Needed: a post that raises a lifting eye from the torso's top plate to just under the shoulder cover. Each robot has two, so 600 a year.

With the plate's top face as datum:

- The plate is 8 mm thick aluminium with room for a foot up to 44 mm across.
- The eye is a stainless M8 bolt with a 16 mm shank and a 14 mm collar. The collar seats 30 mm up. The middle of its loop is another 43 mm higher.
- The cover's inside is about 36 mm up at the post's axis, with an 18 mm hole for the eye.

A hanging robot pulls each eye upward with about 340 N. When a stumbling robot is caught, allow for 500 N sideways at the loop. The eye may be taken out and refitted often.

The sideways catch governs, not the lift. At the bottom of the threaded hole, 9 mm above the plate, the lever is 64 mm. There 500 N × 64 mm / 377 mm³ = 85 MPa in a 16 mm column drilled 8. Stainless 303 takes that and turns well. Its thread can gall on the stainless eye, so the eye's thread gets anti-seize paste each time it goes in.

The foot is a 40 mm flange, 5 mm thick, with four M4 screws on a 30 mm circle. In a catch the most loaded screw pulls with about 620 N. A cone from 19 to 16 mm eases the step into the column and still clears the screw heads.

A 10 mm pilot, 3 mm deep, locates the post in the plate, so the screws needn't take the side load in shear. The M8 thread is 21 mm deep, 5 more than the shank, so the collar always seats first.

The model, in CadQuery:

```python
"""Eye post."""

import cadquery as cq

CLEAR = {2: 2.4, 2.5: 2.9, 3: 3.4, 4: 4.5, 5: 5.5, 6: 6.6, 8: 9}  # ISO 273, medium
LEAD_IN = 0.4
SLIDE = 0.02
TOP_Z = (1361, 1369)
EYE_FOOT = 1399
EYE_SHANK = 16
POST_D, POST_FLANGE, POST_PILOT, POST_PCD = 16, (40, 5), (10, 3), 30  # the post under each lifting eye


def make_eye_post():
    """A caught fall that pulls the eye sideways with 500 N bends it with 85 MPa."""
    (flange, t), (pilot, deep), high = POST_FLANGE, POST_PILOT, EYE_FOOT - TOP_Z[1]
    flange_r, pilot_r, post_r = flange / 2, (pilot - SLIDE) / 2, POST_D / 2
    profile = [
        (0, -deep),
        (pilot_r - LEAD_IN, -deep),
        (pilot_r, -deep + LEAD_IN),
        (pilot_r, 0),
        (flange_r - LEAD_IN, 0),
        (flange_r, LEAD_IN),
        (flange_r, t - LEAD_IN),
        (flange_r - LEAD_IN, t),
        (post_r + 1.5, t),
        (post_r, t + 1.5),
        (post_r, high - LEAD_IN),
        (post_r - LEAD_IN, high),
        (0, high),
    ]
    return (
        cq.Workplane("XZ")
        .polyline(profile)
        .close()
        .revolve(360, (0, 0, 0), (0, 1, 0))
        .copyWorkplane(cq.Workplane("XY", origin=(0, 0, t)))
        .polarArray(POST_PCD / 2, 45, 360, 4)
        .hole(CLEAR[4], t)
        .copyWorkplane(cq.Workplane("XY", origin=(0, 0, high)))
        .pushPoints([(0, 0)])
        .hole(8, EYE_SHANK + 5)
    )


result = make_eye_post()
```
